- Purpose: presses one or two stranded wires onto a flat terminal, 8.8 x 7.6 mm, when a screw is tightened. It must rise with the screw, so that wires slide in freely.
- Datum: the screw's axis.
- Screw: head 7.2 mm across and flat below. Under the head is a neck 2.8 mm in diameter and 1.3 mm long, then a 3.5 mm shank. From 1.8 to 4.9 mm below the head the shank is waisted to 2.8 mm, to make room for the wires.
- Wires: up to 3.1 mm across, one on each side, centred 3.05 mm from the axis. Strands must not escape sideways.
- Force: 2,300 N from the screw.
- The terminal carries the current.
- Room: 4.6 mm to each side, 5 mm along the wires.
- Around 100 °C; 200,000 a year.

The terminal carries the current, so the plate only has to press, and nickel-plated mild steel does that cheaply. The screw's head reaches 3.6 mm from the axis, beyond the wires' centres, so the plate is squeezed more than bent and 1 mm is thick enough.

It is 8.9 mm wide and 7.6 long. The two edges that run along the wires turn down by 20 degrees and reach 0.4 mm below the flat, which keeps the strands in.

To lift with the screw it must be caught in the neck. The 3.7 mm hole passes over the shank. Then two lugs are staked inwards until they stand 3.0 mm apart: too close for the 3.5 mm shank, yet free round the 2.8 mm neck. The plate has 0.3 mm of play along the neck, so the screw can turn in it.

A progressive die pierces it and turns the edges down.

The part in OpenSCAD (millimetres):

```openscad
// Clamp plate. A saddle. Two lugs are staked into the screw's neck, so that the plate lifts with the screw.

$fn = 96;
eps = 0.01;

PAD_L = 7.6;
CLAMP_T = 1;
CLAMP_R = 0.8;
CLAMP_HOLE = 3.7;
// the clamp plate's turned-down edges keep the strands in
SADDLE_X = 3.1;
SADDLE_L = 1.25;
SADDLE_ANGLE = 20;
LUG_W = 1;
LUG_GAP = 3;

staked = true;

BEND_STEPS = 8;
BEND_X = SADDLE_X - (CLAMP_R + CLAMP_T / 2) * tan(SADDLE_ANGLE / 2);  // where the bend begins

// One face of the bend, from the flat to the turned-down edge.
function bend(r) = [
    for (i = [0 : BEND_STEPS])
        let (a = SADDLE_ANGLE * i / BEND_STEPS)
        [BEND_X + r * sin(a), r * cos(a) - CLAMP_R]
];

// A corner of the turned-down edge, at a distance from the centre line.
function edge_end(d) = [
    SADDLE_X + SADDLE_L * cos(SADDLE_ANGLE) + d * sin(SADDLE_ANGLE),
    CLAMP_T / 2 - SADDLE_L * sin(SADDLE_ANGLE) + d * cos(SADDLE_ANGLE)
];

// The edge view of one half of the bent strip.
module half_section() {
    lower = bend(CLAMP_R);
    polygon(concat(
        [[0, 0], [0, CLAMP_T]],
        bend(CLAMP_R + CLAMP_T),
        [edge_end(CLAMP_T / 2), edge_end(-CLAMP_T / 2)],
        [for (i = [BEND_STEPS : -1 : 0]) lower[i]]
    ));
}

module bent_section() {
    half_section();
    mirror([1, 0]) half_section();
}

// The screw's hole, less the lugs that reach into it.
module hole_section() {
    difference() {
        circle(d = CLAMP_HOLE);
        if (staked)
            for (side = [-1, 1])
                translate([0, side * (LUG_GAP + LUG_W) / 2])
                    square(LUG_W, center = true);
    }
}

module clamp() {
    difference() {
        rotate([90, 0, 0])
            linear_extrude(PAD_L, center = true)
                bent_section();
        translate([0, 0, -eps])
            linear_extrude(CLAMP_T + 2 * eps)
                hole_section();
    }
}

clamp();
```
